In a drone's outrunner motor this fixed part carries the stator, 81 mm across, 20 mm high and bored 32.04 mm, and the two shaft bearings, 12 × 24 × 6 mm; the rotor's magnets run 0.4 mm outside the stator. It stands on a deck with a 30.05 mm recess 1.7 mm deep and four 4.5 mm holes on a 40 mm circle; counted from that deck, the stator sits from 12 to 32 mm and the bell's underside is at 39.5 mm. Three phase wires of 3.2 mm come up to the winding through a grommet in the deck, 31 mm from the axis and midway between two of the four holes; the grommet is 13 mm wide and stands 2 mm above the deck. The propeller pulls up with 150 N, the torque peaks at 6 N m, and a fan in the bell draws cooling air up through the winding, along with some spray. Yearly need: 1,200.

With 0.4 mm of air gap, stator seat and bearings have to run true to each other. I turn the part from 6061-T6: the post first, then, clocked true to it, pilot, foot and the whole bearing bore in one chucking.

The hollow post is 32 mm in diameter, with a shoulder at 12 mm on which the stator is bonded. Peak torque puts 375 N on 2,010 mm² of glue, 0.19 MPa. Both bearings are bonded in one 24.03 mm bore from below, at its two ends, with their centres 30.5 mm apart. A 1.5 mm lip at the top takes the upward pull, so the glue doesn't have to.

The flange is 76 mm across. It stands on a foot 48 mm wide and 3 mm high, which holds the rest of it off the deck. Eight 11 mm vents outside the foot can therefore draw air and drain. One of them stands over the grommet, which the flange clears by 1 mm, and lets the phase wires through; its edges have to be broken, so that they don't chafe the wires. The four M4 threads pass through foot and flange, 6 mm together. Anodising, masked at the fits, protects it.

The model, in build123d:

```python
"""Motor base."""

import math
from build123d import *

PITCH = {3: 0.5, 4: 0.7, 5: 0.8}
DRILL_POINT = 140
BASE_R, BASE_T, PILOT_R, PILOT_L = 38, 6, 15, 1.5
BASE_FOOT_R, BASE_FOOT_H = 24, 3  # the foot holds the vents off the deck, so that they breathe and drain
POST_R, POST_TOP, VENT_R, VENT_D, VENTS, MOTOR_PCD = 16, 36.5, 30, 11, 8, 40
STATOR_Z = 12
BEARING_OD = 24
BEARING_TOP = 35
LIP_R = 10.5
BEARING_SEAT_R = BEARING_OD / 2 + 0.015


def polar(r, angle, z=0):
    return Vector(r * math.cos(math.radians(angle)), r * math.sin(math.radians(angle)), z)


def outline(corners):
    """A polygon of (x, y) or (x, y, corner radius)."""
    with BuildSketch() as sketch:
        Polygon(*[c[:2] for c in corners], align=None)
        for x, y, *radius in corners:
            if radius and radius[0]:
                fillet(sketch.vertices().sort_by_distance((x, y, 0))[0], radius[0])
    return sketch.sketch


def turned(profile):
    """A body of revolution about z from (r, z) corners."""
    with BuildPart() as body:
        with BuildSketch(Plane.XZ):
            add(outline(profile))
        revolve(axis=Axis.Z)
    return body.part


def holes(places, way, d, depth, sink=0, core=0):
    """Cuts holes along way; sink is the diameter of a countersink, core how far the tap drill goes on."""
    profile = [(0, 0), (sink / 2, 0), (d / 2, (sink - d) / 2)] if sink else [(0, 0), (d / 2, 0)]
    profile.append((d / 2, depth))
    if core:
        r = (d - PITCH[d]) / 2
        profile += [(r, depth), (r, depth + core), (0, depth + core + r / math.tan(math.radians(DRILL_POINT / 2)))]
    else:
        profile.append((0, depth))
    cutter = turned(profile)
    add([Plane(Vector(at), z_dir=way) * cutter for at in places], mode=Mode.SUBTRACT)


MOTOR_SCREWS = [tuple(polar(MOTOR_PCD / 2, a))[:2] for a in (45, 135, 225, 315)]
BASE_BORE = [(BEARING_SEAT_R + 0.4, -PILOT_L), (BEARING_SEAT_R, 0.4 - PILOT_L), (BEARING_SEAT_R, BEARING_TOP), (LIP_R, BEARING_TOP), (LIP_R, POST_TOP)]
BASE_POST = [(POST_R - 0.5, POST_TOP), (POST_R, POST_TOP - 0.5), (POST_R, STATOR_Z), (POST_R + 1.5, STATOR_Z), (POST_R + 1.5, BASE_T), (BASE_R - 0.5, BASE_T), (BASE_R, BASE_T - 0.5)]
BASE_FOOT = [(BASE_R, BASE_FOOT_H + 0.5), (BASE_R - 0.5, BASE_FOOT_H), (BASE_FOOT_R, BASE_FOOT_H), (BASE_FOOT_R, 0),
             (PILOT_R, 0), (PILOT_R, 0.3 - PILOT_L), (PILOT_R - 0.3, -PILOT_L)]
VENT_PLACES = [tuple(polar(VENT_R, k * 360 / VENTS))[:2] for k in range(VENTS)]

with BuildPart() as base:
    add(turned(BASE_BORE + BASE_POST + BASE_FOOT))
    holes(VENT_PLACES, (0, 0, 1), VENT_D, BASE_T)
    holes(MOTOR_SCREWS, (0, 0, 1), 4, BASE_T)

result = base.part
```
